Fixtures and chuck back plates are mounted on a rotary indexer's spindle through this piece. It must come off forwards while the spindle stays in. Positions are from the spindle's front face and axis.

- Spindle: face 110 mm across, with a 72 mm recess 5.5 mm deep. Its 8.05 mm drive pin hole lies 45 mm off the axis, at 90 degrees. Six M5 screws come from behind on a 57 mm circle, at 49.5, 94.5, 139.5, 229.5, 274.5 and 319.5 degrees; their tips reach 10 mm forward.
- Fixtures: centred on 76 mm, held by three M10 screws on a 147 mm circle.
- Bar of 40 mm passes through.
- Housing: 2 mm behind the face. A fixed zero mark, 87 mm from the axis and 2 mm forward, is read in 5 degree steps.
- Load: 750 N of work, 150 N m.
- Flood coolant and chips.
- Yearly need: 300.

Two centred fits, one to the spindle and one to the fixture, have to run true to each other. That makes this a turned part, in C45 steel, with its fits ground.

A 5 mm long stub centres it in the 72 mm recess. Behind the fixture is a flange 172 mm across and 19 mm thick, which leaves 1 mm to the zero mark and room for the M10 threads on their 147 mm circle. The nose is 76 mm, and the bore is 44 mm for 40 mm bar. The fixture seats on the flange itself, flat out to 165 mm. On a raised face only 130 mm across and 1 mm high, the M10 screws would pull 8.5 mm outside its edge, over a 1 mm gap, and bend the fixture.

The M5 threads are blind and start in the stub, so the screws engage over 15 mm, three diameters, and no coolant reaches them through the flange. It can reach them from the bore, through the 0.5 mm gap between the stub's end and the recess, so that gap must be filled with non-setting sealant at assembly. The drive pin sits in a hole 9 mm deep. If it took the whole 150 N m, it would carry 150 / 0.045 = 3.3 kN, or 66 MPa in shear.

Seventy-two short grooves at the rim's back edge make the 5 degree scale.

The model, in build123d:

```python
"""Nose adapter. Z runs forward along the axis, and the spindle's front face is at Z = 116.
Angles run anticlockwise from X, seen from the front."""

from math import cos, dist, radians, sin
from build123d import *

PITCH = {3: 0.5, 4: 0.7, 5: 0.8, 6: 1, 8: 1.25, 10: 1.5}
CORE = {3: 2.5, 4: 3.3, 5: 4.2, 6: 5, 8: 6.8, 10: 8.5}
THREAD_DEPTH = {3: 7, 4: 10, 5: 11, 6: 12, 8: 19, 10: 21}
EDGE_BREAK = 0.4  # chamfer on the cut edges that a hand meets
TICK_LENGTH = 4
BORE, NOSE_D, NOSE_END = 44, 76, 150
ADAPTER_D, ADAPTER_BACK, ADAPTER_FACE, TICKS, TICK_CIRCLE, TICK_D = 172, 116, 135, 72, 172.6, 1
CHUCK_CIRCLE = 147  # 3 x M10 hold a fixture or a chuck's back plate, which centres on the nose
STUB_D, STUB_END, ADAPTER_THREAD = 72, 111, 17  # the adapter centres in the collar by a ground stub
PIN_D = 8
PIN_DEPTH = 9


def polar(radius, angle, centre=(0, 0)):
    return centre[0] + radius * cos(radians(angle)), centre[1] + radius * sin(radians(angle))


def bolt_circle(d, count, start=0, centre=(0, 0)):
    return [polar(d / 2, start + 360 * i / count, centre) for i in range(count)]


CHUCK_HOLES = bolt_circle(CHUCK_CIRCLE, 3, 42)
RING_HOLES = bolt_circle(57, 8, 4.5)
RING_SCREWS = RING_HOLES[::4]  # two of the eight places hold other parts to the spindle; the other six are the adapter's
ADAPTER_SCREWS = [place for place in RING_HOLES if place not in RING_SCREWS]
DRIVE_PIN = [(0, 45)]
FLIP = Rot(X=180)
DOWN = (Align.CENTER, Align.CENTER, Align.MAX)


def on(frame, points, level=0, facing=Rot()):
    return [frame * Pos(u, v, level) * facing for u, v in points]


ADAPTER = [(BORE, STUB_END, 0.5), (STUB_D - 0.01, STUB_END, 0.5), (STUB_D - 0.01, ADAPTER_BACK), (ADAPTER_D, ADAPTER_BACK, EDGE_BREAK),
           (ADAPTER_D, ADAPTER_FACE, 3.5), (NOSE_D, ADAPTER_FACE),  # the fixture seats on the flange, out past its screws
           (NOSE_D, NOSE_END, 2.5), (BORE, NOSE_END, 1)]


def chamfered(section):
    """The (radius, station) corners of a section, with its chamfers cut."""
    corners, points = [(p[0] / 2, p[1]) for p in section], []
    for i, here in enumerate(corners):
        if len(section[i]) == 2:
            points.append(here)
            continue
        for other in (corners[i - 1], corners[(i + 1) % len(corners)]):
            points.append(tuple(a + (b - a) * section[i][2] / dist(here, other) for a, b in zip(here, other)))
    return points


def outline(points):
    with BuildSketch() as sketch:
        with BuildLine():
            Polyline([p[:2] for p in points], close=True)
        make_face()
        for u, v, radius in (p for p in points if len(p) == 3):
            fillet(sketch.vertices().sort_by_distance((u, v, 0))[0], radius)
    return sketch.sketch


def turn(section, mode=Mode.ADD):
    revolve(Plane.XZ * outline(chamfered(section)), Axis.Z, mode=mode)


def top(points, level):
    return Locations(on(Pos(), points, level))


def underside(points, level):
    return Locations(on(Pos(), points, level, FLIP))


def drill(d, depth):
    Cylinder(d / 2, depth, align=DOWN, mode=Mode.SUBTRACT)


def drill_depth(size, depth=None):
    return (depth or THREAD_DEPTH[size]) + 2.5 * PITCH[size]


def tap(size, depth=None):
    drill(size, depth or THREAD_DEPTH[size])
    drill(CORE[size], drill_depth(size, depth))


def break_mouth(d):
    Cone(d / 2, d / 2 + EDGE_BREAK, EDGE_BREAK, align=DOWN, mode=Mode.SUBTRACT)


def dowel_hole(d, depth):
    drill(d, depth)
    drill(d - 0.2, depth + 0.5)


with BuildPart() as adapter:
    turn(ADAPTER)
    with top(CHUCK_HOLES, ADAPTER_FACE):
        drill(10, ADAPTER_FACE - ADAPTER_BACK)
        break_mouth(10)
    with underside(ADAPTER_SCREWS, STUB_END):
        tap(5, ADAPTER_THREAD)
    with underside(DRIVE_PIN, ADAPTER_BACK):
        dowel_hole(PIN_D, PIN_DEPTH)
    with underside(bolt_circle(TICK_CIRCLE, TICKS), ADAPTER_BACK):  # a tick each 5 degrees
        drill(TICK_D, TICK_LENGTH)

result = adapter.part
```
